Between the two stages of a planetary gearhead, one gear takes torque from the first carrier and drives three planets. The datum is the rear face of the output carrier, at 0, with lengths to the rear.

- Planets: 24 teeth, module 0.4, 20°, on a 14.4 mm radius, from 0.4 to 9.4 mm. Their teeth are 0.01 mm thin; backlash is to be 0.02 mm.
- A cheek with a 20.4 mm bore surrounds the gear from 9.8 to 11.3 mm.
- The first carrier lies from 11.9 to 15.1 mm. Its bore is made to suit, up to 21 mm. It has no bearing, and is carried by its own planets.
- Thrust washers bound the gear at 0.3 and 15.35 mm; it needs about 0.25 mm of float each way.
- Pins of 3 mm, which turn at other speeds, reach in along the axis, to 3 mm from the front and 12.65 mm from the rear.
- Torque: 3.5 N m, to be shared evenly by the planets.
- 5,000 a year, greased.

The centre distance of 14.4 mm leaves 48 teeth for this gear. To share the load it gets no bearing and centres itself between the three planets. Its 3.2 mm bore clears the two pins by 0.1 mm all round.

The same teeth serve as the spline in the carrier, so one hobbing pass cuts both. Over the last 3.2 mm they are turned down from 20.0 to 19.4 mm. The step left at 11.9 mm stops against the carrier's front face and sets the gear's place along the axis. It stops the gear one way only, so retaining compound in the spline keeps the carrier from creeping off to the rear. The two then float as one.

The length is 14.55 mm in a room of 15.05 mm, which gives the 0.25 mm of float each way. The 20.0 mm tips pass the cheek with 0.2 mm to spare.

Each mesh carries 3.5 / (3 x 0.0096) = 122 N, or about 85 MPa at the tooth root. Case-hardened 16MnCr5 takes that and resists wear. Hardening can move the flanks by 0.01 mm or more, as much as they are to be thinned. They are therefore hobbed with about 0.03 mm of stock on each flank, and ground after hardening to 0.01 mm thin, for the backlash asked. The teeth run through from end to end, so the wheel passes freely.

The model, in FreeCAD:

```python
"""Output sun. Its teeth run on, shortened, as the spline in the input carrier.

Z runs to the rear from the gear's front face, which lies 0.55 mm behind the output carrier's rear face.
The names that end in _X count from that carrier's front face, 4 mm ahead of its rear face.
"""

import math
import FreeCAD as App
import Part
from FreeCAD import Vector

MODULE = 0.4
PRESSURE_ANGLE = 20
SUN_BACKLASH = 0.02
THINNING = SUN_BACKLASH / 2  # of a sun's or a planet's teeth
OUT_SUN_TEETH = 48
OUT_FACE = 9
END_PLAY = 0.1
WASHER = (3.1, 7.5, 0.3)
CARRIER_D, OUT_CARRIER_T, IN_CARRIER_T, CARRIER_GAP = 34.2, 4, 3.2, 0.6
FLOAT = 0.25  # of the input carrier, each way, between its two washers
CHEEK = (20.4, 36, 1.5)
SPLINE_D = 19.4
CENTRE_BORE = 3.2
BESIDE_PLANET = WASHER[2] + END_PLAY
OUT_PLANET_X = OUT_CARRIER_T + BESIDE_PLANET
OUT_CHEEK_X = OUT_PLANET_X + OUT_FACE + BESIDE_PLANET
IN_CARRIER_X = OUT_CHEEK_X + CHEEK[2] + CARRIER_GAP
OUT_SUN_X = OUT_CARRIER_T + WASHER[2] + FLOAT
OUT_SUN_L = IN_CARRIER_X + IN_CARRIER_T - OUT_SUN_X


def polar(r, degrees):
    return Vector(r * math.cos(math.radians(degrees)), r * math.sin(math.radians(degrees)), 0)


def flank(teeth, r_from, r_to, thinner, steps=4):
    """Radius and half angle along one involute flank, from the root to the tip."""
    base = MODULE * teeth / 2 * math.cos(math.radians(PRESSURE_ANGLE))
    involute = lambda a: math.tan(a) - a
    half = (math.pi / 2 - thinner / MODULE) / teeth + involute(math.radians(PRESSURE_ANGLE))
    radii = [r_from + (r_to - r_from) * k / steps for k in range(steps + 1)]
    return [(r, math.degrees(half - involute(math.acos(min(base / r, 1))))) for r in radii]


def spline(points):
    curve = Part.BSplineCurve()
    curve.interpolate(points)
    return curve.toShape()


def toothed(teeth, root_d, tip_d, thinner):
    """A wheel's face, with a tooth on +X."""
    side, step = flank(teeth, root_d / 2, tip_d / 2, thinner), 360 / teeth
    (root, at_root), (tip, at_tip) = side[0], side[-1]
    edges = []
    for a in (k * step for k in range(teeth)):
        edges.append(spline([polar(r, a - half) for r, half in side]))
        edges.append(Part.Arc(polar(tip, a - at_tip), polar(tip, a), polar(tip, a + at_tip)).toShape())
        edges.append(spline([polar(r, a + half) for r, half in reversed(side)]))
        edges.append(Part.Arc(polar(root, a + at_root), polar(root, a + step / 2), polar(root, a + step - at_root)).toShape())
    return Part.Face(Part.Wire(edges))


def tip_d(teeth):
    return MODULE * (teeth + 2)


def root_d(teeth):
    return MODULE * (teeth - 2.5)


def spur(teeth, thinner=THINNING):
    return toothed(teeth, root_d(teeth), tip_d(teeth), thinner)


def make_flat_ring(bore, outside, thickness):
    return Part.makeCylinder(outside / 2, thickness).cut(Part.makeCylinder(bore / 2, thickness))


sun = spur(OUT_SUN_TEETH).extrude(Vector(0, 0, OUT_SUN_L))
ring = make_flat_ring(SPLINE_D, CARRIER_D, IN_CARRIER_T)
ring.rotate(Vector(0, 0, 0), Vector(0, 0, 1), 180 / OUT_SUN_TEETH)  # its seam lies in a tooth gap
ring.translate(Vector(0, 0, OUT_SUN_L - IN_CARRIER_T))
sun = sun.cut(ring)
sun = sun.cut(Part.makeCylinder(CENTRE_BORE / 2, OUT_SUN_L + 2, Vector(0, 0, -1)))

result = sun
Part.show(result)
```
